Behind the sloping nose window of a pool cleaner, an infrared emitter and a receiver sit on one board, the receiver 9.5 mm above the emitter, and light must reach the receiver only by way of the pool. The piece that separates them fills the space from the board's face to the window's inside, which lies about 20 mm ahead at the emitter and 13 mm at the receiver, and leans back by about 33 degrees; the space is 19.2 mm wide, with two small ribs whose tops lie 3.1 mm below the emitter's centre. It stays dry, is shut in when the board goes in, must take up the tolerances of both neighbours, and is needed 30,000 times a year.

Any gap at the window would let the emitter's light leak across. A soft part can be pressed shut against it, so the hood is black silicone, moulded a little too long: the window squeezes it by about 0.3 mm.

It has two tubes in one piece. The receiver's opening is 9 by 7.6 mm and the emitter's 9 by 5.4 mm at the board, with walls of 1.8 mm and about 3 mm of rubber between the two. The tubes taper, so that the mould's pins pull out. Their front ends follow the window's slope.

The slope helps as well: what the window reflects goes down, away from the receiver above.

A flange 19 mm wide, 6 mm high and 1.5 mm thick lies on the board's face. It rests on the two ribs, which keeps the tubes at the right height without glue.

The model, in build123d:

```python
"""Sensor hood. Two black tubes, pressed 0.3 mm by the window, keep the emitter's light from the receiver. What the sloping window reflects goes down, away from it.
Drawn in its place in the cleaner: x to its right, y forward, z up. The board's face is at y = 126.6, the emitter's centre at x = 0, z = 169.5."""

import functools
import math
from build123d import *

DRAFT = 0.7
PLANS = [(80, 133.4, 139.6, 169.6, 168.6), (120, 132.8, 139, 168.6, 167.4), (142, 132.4, 137.8, 165.4, 163), (165, 132, 135.2, 154.5, 149.5),
         (190, 131.6, 133.2, 137.5, 129), (215, 131.2, 131.4, 117.5, 103), (248, 130.6, 129.6, 90.5, 63)]
CORNER_R = 15
SHELL_WALL = 2.8
EYE_Z, BEAM_Z, HOOD_FLANGE = 179, 169.5, 6  # the infrared receiver and emitter behind the window, and the height of their hood's flange
BOARD_T = 1.6
SENSOR_BOARD = (20, 52)
SENSOR_Y = 125


def ruled(*faces):
    return Solid.make_loft([f.outer_wire() for f in faces], True)


def oblong(w, l, r, z=0):
    corners = Wire.make_polygon([(-w / 2, -l / 2, z), (w / 2, -l / 2, z), (w / 2, l / 2, z), (-w / 2, l / 2, z)])
    return Face(corners).fillet_2d(r, corners.vertices()) if r > 0 else Face(corners)


def slab(w, l, r, z0, z1, draft=DRAFT):
    """A block with round corners: w by l at z0, narrower toward z1."""
    lean = abs(z1 - z0) * math.tan(math.radians(draft))
    return ruled(oblong(w, l, r, z0), oblong(w - 2 * lean, l - 2 * lean, max(r - lean, 0.3) if r else 0, z1))


def forward(x, y, z):
    """The place of a piece whose own z points forward."""
    return Pos(x, y, z) * Rot(-90, 0, 0)


def outward(points, k):
    """The normal of a side profile (y, z) at its point k."""
    a, p, b = (Vector(0, *points[min(max(i, 0), len(points) - 1)][:2]) for i in (k - 1, k, k + 1))
    way = sum((v.normalized() for v in (p - a, b - p) if v.length), Vector()).normalized()
    return Vector(0, -way.Z, way.Y)


@functools.cache
def walls(inset):
    """All that lies inside the nose and the shoulders."""
    sections, nose_line = [], [(row[3], row[0]) for row in reversed(PLANS)]
    for k, (z, tail_x, nose_x, middle_y, corner_y) in enumerate(PLANS):
        back = inset / outward(nose_line, len(PLANS) - 1 - k).Y
        tail_x, nose_x, middle_y, corner_y = tail_x - inset, nose_x - inset, middle_y - back, corner_y - back
        sides = Wire.make_polygon([(-nose_x, corner_y, z), (-tail_x, -200, z), (tail_x, -200, z), (nose_x, corner_y, z)], close=False)
        plan = Face(Wire([*sides.edges(), Edge.make_three_point_arc((nose_x, corner_y, z), (0, middle_y, z), (-nose_x, corner_y, z))]))
        sections.append(plan.fillet_2d(CORNER_R - inset, [v for v in plan.vertices() if v.Y > 0]).outer_wire())
    return Solid.make_loft(sections)


def hood_tubes(wall, y0, y1, draft):
    return [forward(0, 0, z) * slab(9 + 2 * wall, high + 2 * wall, 1 + wall, y0, y1, draft) for z, high in ((EYE_Z, 7.6), (BEAM_Z, 5.4))]


foot = SENSOR_Y + BOARD_T
with BuildPart() as hood:
    add(hood_tubes(1.8, foot, 160, 1))
    add(forward(0, 0, BEAM_Z) * slab(SENSOR_BOARD[0] - 1, HOOD_FLANGE, 0.5, foot, foot + 1.5))
    add(walls(SHELL_WALL + 1.55), mode=Mode.INTERSECT)
    add(hood_tubes(0, foot - 1, 160, 1), mode=Mode.SUBTRACT)

result = hood.part
```
